- Joins the rear end of a channel rail to the engine firewall of a drone.
- Rail: aluminium channel, open below, 19.05 mm wide and 15.9 mm deep inside, with a back 3.2 mm thick. It ends at the firewall's front face.
- Firewall: 3 mm plate with a 5.5 mm hole on the rail's centreline, 10.5 mm below the rail's top. An M5 x 16 screw comes through it from behind.
- A cover's M4 screw comes down through the rail's back 35 mm ahead of the firewall, and reaches 12.8 mm below the back's inner face.
- Load: about 100 N along the rail, from engine weight at 3 g and propeller thrust. Constant vibration.
- The firewall is taken off for tank service; the rail is not.
- 200 a year.

A channel has no end face to screw into, so a solid block fills its end. It is sawn from aluminium flat bar, 17.5 x 14.3 mm, which slips into the channel with room for adhesive. Only the holes need a jig.

At 53 mm long, its upper face gives 925 mm² of bond. The 100 N load then makes 0.11 MPa of shear. The cover's M4 screw passes through the rail into a tapped cross hole and ties the block in if the bond should fail.

The M5 thread runs 16 mm into the end, and the screw uses 13 mm of it. Its drilling stops at 20 mm, which leaves 13 mm of metal before the cross hole. The end face bears flat on the firewall.

CAD program (FreeCAD, mm):

```python
"""Rail block. Bonded into a rail's end and tied to it by the screw of the cover (the rear deck); y = 0 bears on the firewall, and z = 0 is the M5 screw's axis, 10.5 mm below the rail's top."""

import FreeCAD as App
import Part
from FreeCAD import Vector

POD_END = 360
REAR_DECK_SCREW_Y = 322
FIREWALL_T = 3.04
RAIL_BLOCK = (17.462, 53, 14.287)

FIREWALL_FRONT = POD_END - FIREWALL_T

w, length, h = RAIL_BLOCK
plug = Part.makeBox(w, length, h, Vector(-w / 2, -length, -h / 2))
plug = plug.cut(Part.makeCylinder(4 / 2, 2 * h, Vector(0, REAR_DECK_SCREW_Y - FIREWALL_FRONT, -h)))  # M4
plug = plug.cut(Part.makeCylinder(5 / 2, 16, Vector(0, 0, 0), Vector(0, -1, 0)))  # M5
plug = plug.cut(Part.makeCylinder(4.2 / 2, 20, Vector(0, 0, 0), Vector(0, -1, 0)))

result = plug
Part.show(result)
```
